- Turning output of a robot joint: 48 N m at peak, 10 N m of tilt. Stations are mm behind its front face.
- Moving link: six M4 screws on Ø39, reaching 5.5, the first at 30°; three 4 mm dowels on that circle at 0°, 120° and 240°, reaching 3.5.
- Housing opening: Ø47.7, ending at 3.8.
- Main bearing 45 x 55 x 6 at 4 to 10; inner ring up to Ø48. A snap ring 0.8 thick backs it.
- Three planets, tip Ø19, at 11.75 to 20.75, 13.5 out at 30°, 150° and 270°. Pins 5 x 19.8 end at 23.5; washers 0.2 thick lie at both ends of each planet.
- Back plate from 21, held by three M3 screws 17 out, midway between planets.
- Bearing 5 x 13 x 4 for the central sun (tip Ø10) at 7.5 to 11.5.
- Ring gear round the planets: tip Ø44.2.
- Sensing rod on the axis: Ø2.015 shank, Ø1.5 tip 2 long.
- 1,500 yearly.

Main bearing, sun bearing and rod must run on one axis, so their seats are turned in one chucking. The posts and holes are milled afterwards. 7075-T6 gives strong threads and pin seats at low mass.

Each planet loads its pin with 48/(3 x 0.0135) = 1,185 N. The pins are pressed 7.8 mm deep, and three posts between the planets carry the back plate that holds their far ends. The posts stay inside Ø43 and clear the planets' tips by 0.6 mm.

The main bearing slides on from the rear to the Ø47 flange. Its seat is Ø44.98, which leaves 0.02 for retaining compound, with a groove for the snap ring behind. The flange clears the housing by 0.35 all round.

The centre bore steps from Ø2 to Ø1.6 at 2 mm, where the rod stops. The M4 threads are 6 deep and the dowel holes 4. About 1 mm of wall stays between those threads and the bearing seat.

The part in CadQuery (millimetres):

```python
"""Output carrier. +Z runs to the rear, and z = 0 lies 1.5 behind the front face: a station in the brief is z + 1.5."""

from math import radians, tan
import cadquery as cq

FLANGE_Z = -1.5
LEAD_IN = 0.3
PRESS = 0.02  # on the diameter of a pressed seat
BOND = 0.02  # on the diameter of a close seat for retaining compound
FLANGE_D = 47
FLANGE_CIRCLE = 39
FLANGE_THREAD = 4  # 6 x M4-6H for the moving link, Ø3.3 as tapped
FLANGE_DEPTH = 6
FLANGE_DOWEL_D = 4  # for ISO 8734 dowels
FLANGE_DOWEL_DEPTH = 4
CENTRE_HOLE_D = 1.6
PITCH = {1.6: 0.35, 2: 0.4, 3: 0.5, 4: 0.7, 5: 0.8}
TAP_DRILL = {1.6: 1.25, 2: 1.6, 3: 2.5, 4: 3.3, 5: 4.2}
RUN_OUT = 3  # pitches of drilled hole under a thread
DRILL_POINT = 140
MODULE = 0.5
SUN_TEETH = 18
PLANET_TEETH = 36
ORBIT_R = MODULE * (SUN_TEETH + PLANET_TEETH) / 2
PLANET_ANGLE = 30
POST_ANGLE = PLANET_ANGLE + 60
OUTPUT_FACE = 9
PIN_D = 5
WASHER_T = 0.2
END_PLAY = 0.05  # at each side of a planet
MAIN_BORE = 45
MAIN_W = 6
MAIN_Z = 2.5
SMALL_D = 13
SMALL_W = 4
SMALL_SHOULDER_D = 11
SNAP_GROOVE_W = 0.9
SNAP_LAND = 0.6
MAIN_GROOVE_D = 43.8
MAIN_END_Z = MAIN_Z + MAIN_W
CARRIER_Z = MAIN_END_Z + SNAP_GROOVE_W + SNAP_LAND
OUTPUT_PLANET_Z = CARRIER_Z + WASHER_T + END_PLAY
BACK_PLATE_Z = OUTPUT_PLANET_Z + OUTPUT_FACE + END_PLAY + WASHER_T
PLATE_T = 2.5
CAGE_D = 43
PLANET_ROOM_R = 10.1
POST_TIP_R, POST_CORNER_R = 10, 1
POST_SCREW_R = 17
POST_THREAD_DEPTH = 6.5
DOWEL_LENGTH = 19.8
DOWEL_Z = BACK_PLATE_Z + PLATE_T - DOWEL_LENGTH  # pressed to the back plate's height, whatever its length
DOWEL_HOLE_DEPTH = CARRIER_Z - DOWEL_Z + 1
PILOT_Z = CARRIER_Z - SMALL_W
PILOT_RELIEF = 0.3
PILOT_SEAT_D, PIN_SEAT_D = SMALL_D - PRESS / 2, PIN_D - PRESS  # M7 for the bought bearing, P7 for the bought pins
ROD_D = 2
ROD_TIP_LENGTH = 2


def level(z):
    return cq.Workplane("XY", origin=(0, 0, z))


def from_front(z):
    """A workplane at station z whose holes run toward the rear."""
    return cq.Workplane(cq.Plane(origin=(0, 0, z), xDir=(1, 0, 0), normal=(0, 0, -1)))


def turned(points):
    """(diameter, z) corners revolved about the axis."""
    return (
        cq.Workplane("XZ")
        .polyline([(d / 2, z) for d, z in points])
        .close()
        .revolve(360, (0, 0, 0), (0, 1, 0))
    )


def drilled(d, depth):
    """A drilled hole with its point, to subtract."""
    point = d / 2 / tan(radians(DRILL_POINT / 2))
    return turned([(0, 0), (d, 0), (d, -depth), (0, -depth - point)]).val()


def tapped(size, depth):
    """A blind thread at its major diameter over its tap drill, to subtract."""
    core, bottom = TAP_DRILL[size], depth + RUN_OUT * PITCH[size]
    point = core / 2 / tan(radians(DRILL_POINT / 2))
    return turned([(0, 0), (size, 0), (size, -depth), (core, -depth), (core, -bottom), (0, -bottom - point)]).val()


def carrier_posts():
    """The three posts between the output planets."""
    height = BACK_PLATE_Z - CARRIER_Z
    return (
        level(CARRIER_Z)
        .circle(CAGE_D / 2)
        .circle(POST_TIP_R)
        .extrude(height)
        .copyWorkplane(level(CARRIER_Z))
        .polarArray(ORBIT_R, PLANET_ANGLE, 360, 3)
        .circle(PLANET_ROOM_R)
        .cutBlind(height)
        .edges("|Z")
        .filter(lambda e: abs(e.Center().y) > 0.01)
        .fillet(POST_CORNER_R)
    )


CARRIER_SEAT_D = MAIN_BORE - BOND  # bonded over 760 mm2: 55 N m of tilt at 5 MPa; the snap ring is a backstop
CARRIER_PROFILE = [
    (FLANGE_D - 2 * LEAD_IN, FLANGE_Z), (FLANGE_D, FLANGE_Z + LEAD_IN), (FLANGE_D, MAIN_Z), (CARRIER_SEAT_D, MAIN_Z), (CARRIER_SEAT_D, MAIN_END_Z),
    (MAIN_GROOVE_D, MAIN_END_Z), (MAIN_GROOVE_D, MAIN_END_Z + SNAP_GROOVE_W), (CARRIER_SEAT_D, MAIN_END_Z + SNAP_GROOVE_W),
    (CARRIER_SEAT_D, CARRIER_Z - LEAD_IN), (CARRIER_SEAT_D - 2 * LEAD_IN, CARRIER_Z)]
PILOT_SEAT = [(PILOT_SEAT_D + 2 * LEAD_IN, CARRIER_Z), (PILOT_SEAT_D, CARRIER_Z - LEAD_IN), (PILOT_SEAT_D, PILOT_Z)]

post_thread = tapped(3, POST_THREAD_DEPTH)
flange_thread = tapped(FLANGE_THREAD, FLANGE_DEPTH)
flange_dowel = drilled(FLANGE_DOWEL_D, FLANGE_DOWEL_DEPTH)

carrier = turned([
    *CARRIER_PROFILE, *PILOT_SEAT, (SMALL_SHOULDER_D, PILOT_Z),
    (SMALL_SHOULDER_D, PILOT_Z - PILOT_RELIEF), (ROD_D + 2 * LEAD_IN, PILOT_Z - PILOT_RELIEF),
    (ROD_D, PILOT_Z - PILOT_RELIEF - LEAD_IN), (ROD_D, FLANGE_Z + ROD_TIP_LENGTH),
    (CENTRE_HOLE_D, FLANGE_Z + ROD_TIP_LENGTH), (CENTRE_HOLE_D, FLANGE_Z)])
carrier = (
    carrier.union(carrier_posts())
    .copyWorkplane(level(CARRIER_Z))
    .polarArray(ORBIT_R, PLANET_ANGLE, 360, 3)
    .cskHole(PIN_SEAT_D, PIN_D + 2 * LEAD_IN, 90, DOWEL_HOLE_DEPTH)
    .copyWorkplane(level(BACK_PLATE_Z))
    .polarArray(POST_SCREW_R, POST_ANGLE, 360, 3)
    .eachpoint(lambda loc: post_thread.moved(loc), True, "cut")
    .copyWorkplane(from_front(FLANGE_Z))
    .polarArray(FLANGE_CIRCLE / 2, 30, 360, 6)
    .eachpoint(lambda loc: flange_thread.moved(loc), True, "cut")
    .copyWorkplane(from_front(FLANGE_Z))
    .polarArray(FLANGE_CIRCLE / 2, 0, 360, 3)
    .eachpoint(lambda loc: flange_dowel.moved(loc), True, "cut")
)

result = carrier
```
